Please design the screw that locks a drone's folding arm in its flying position. Take the top face of the fixed hinge half as zero.

The fixed half has an M5 x 0.8 thread, 10.5 mm deep, which opens into a bore full of leads; the screw must not enter that bore. A nylon-tipped M3 screw in the fixed half bears on the screw's thread from the side, 3.5 mm below the face, so that it cannot shake loose. The moving half's tongue lies over the face, from 0.3 to 5 mm up. In it is a 60° conical seat, 9.2 mm across at the top, whose axis lies 0.1 mm outboard of the thread's. A 5.5 mm slot lets the tongue swing away from a raised screw that stays in its thread.

A downward knock on the spray boom makes the arm pull the tongue outboard with about 500 N. The operator runs the screw by gloved fingers and then tightens it to 1.5 N m, every working day, in spray residue. Six per machine, 1,200 a year.

Daily use against an aluminium seat calls for a hard, rust-resistant screw, so it is turned from 420 stainless and then hardened and tempered to 34 HRC.

A 60° cone under a 9 mm collar fits the tongue's seat. Because the seat lies 0.1 mm outboard, the cone pushes the tongue inboard as it goes down and takes out all play. The thread ends 10 mm below the cone's foot. That is 8 mm below the face when the arm is locked. Six turns lift the screw 4.8 mm and the cone's foot to 6.8 mm, above the swinging tongue's highest point at 6.4 mm, while 3.2 mm of thread still holds.

The folded arm sets this length. No tongue stops the screw then, so it runs down until the cone's foot meets the face, 2 mm lower, and its end stays 0.5 mm short of the bore. With 12 mm below the cone's foot it would clear the leads when locked, but with the arm folded its end would stand 1.5 mm inside the bore.

The raised screw ends 3.2 mm below the face, so a nylon-tipped screw at 3.5 mm would hardly touch it. I ask the fixed half's designer to move that screw up by 1 mm, to 2.5 mm below the face, to bear on the raised screw too.

A 3.9 mm neck, 1.5 mm long, ends the thread below the cone. At 1.5 N m the preload is at most about 1.5 kN, or 126 MPa of tension in that neck. Bending is far worse. The cone bears on its inboard side, so the preload also pushes the screw outboard, with up to 1.5 kN / tan 30° = 2.6 kN. This acts 3 mm above the neck's lower end, and the preload itself acts 3.6 mm off the axis; together they make 13 N m, or some 2,300 MPa. The steel yields at about 850 MPa, so the neck can bend for good. The torque must come down to 0.4 N m. That gives at most about 640 MPa. The key must slip at that torque, since the neck can yield from about 0.5 N m, which a plain key easily passes. The tongue is then pressed inboard with 0.7 kN at most, but at a friction of 0.2 with only 0.3 kN, less than the 500 N of a knock. Such a knock can part the halves slightly, but the screw still holds the tongue: 500 N outboard and 500 N x tan 30° = 0.29 kN upward bend the neck with 2.5 N m, which makes some 460 MPa with the tension.

For fingers there is a knurled knob, 7 mm across and 4 mm high, above a 4.5 mm waist. A 3 mm hexagon socket, 2.5 mm deep, takes the key for final tightening.

CAD program (CadQuery, mm):

```python
"""Lock screw. z = 0 is the cone's foot, 2 mm above the fixed half's top face when locked. Run down by its knurled knob, and tightened with a key; the knurl is left undrawn"""

import math
import cadquery as cq

M5 = 5
LEAD_IN = 0.5
LOCK_SINK = 3
LOCK_CONE = 60
LOCK_TAPER = math.tan(math.radians(LOCK_CONE / 2))
LOCK_KEY, LOCK_KEY_DEPTH = 3, 2.5  # hexagon socket
LOCK_COLLAR = 9
LOCK_HEAD = 7
LOCK_H = 13.5
LOCK_L = 10  # with the arm folded, the cone's foot can meet the face, and the end must still clear the leads' bore


def turned(outline):
    """A solid of revolution about z from (radius, height) points."""
    return cq.Workplane("XZ").polyline(outline).close().revolve(360, (0, 0, 0), (0, 1, 0))


LOCK_KNOB, LOCK_WAIST, LOCK_RELIEF, LOCK_RIM = 4, 4.5, (3.9, 1.5), LOCK_SINK + 0.6


def lock_screw_blank():
    neck, knob = LOCK_RELIEF[0] / 2, LOCK_H - LOCK_KNOB
    return turned([(0, LOCK_H), (LOCK_HEAD / 2 - 0.4, LOCK_H), (LOCK_HEAD / 2, LOCK_H - 0.4), (LOCK_HEAD / 2, knob), (LOCK_WAIST / 2, knob), (LOCK_WAIST / 2, LOCK_RIM),
                   (LOCK_COLLAR / 2, LOCK_RIM), (LOCK_COLLAR / 2, LOCK_SINK), (LOCK_COLLAR / 2 - LOCK_SINK * LOCK_TAPER, 0), (neck, 0), (neck, -LOCK_RELIEF[1]), (M5 / 2, -LOCK_RELIEF[1]),
                   (M5 / 2, LEAD_IN - LOCK_L), (M5 / 2 - LEAD_IN, -LOCK_L), (0, -LOCK_L)])


socket = (
    cq.Workplane("XY", origin=(0, 0, LOCK_H))
    .polygon(6, LOCK_KEY / math.cos(math.radians(30)))
    .extrude(-LOCK_KEY_DEPTH)
)

result = lock_screw_blank().cut(socket)
```
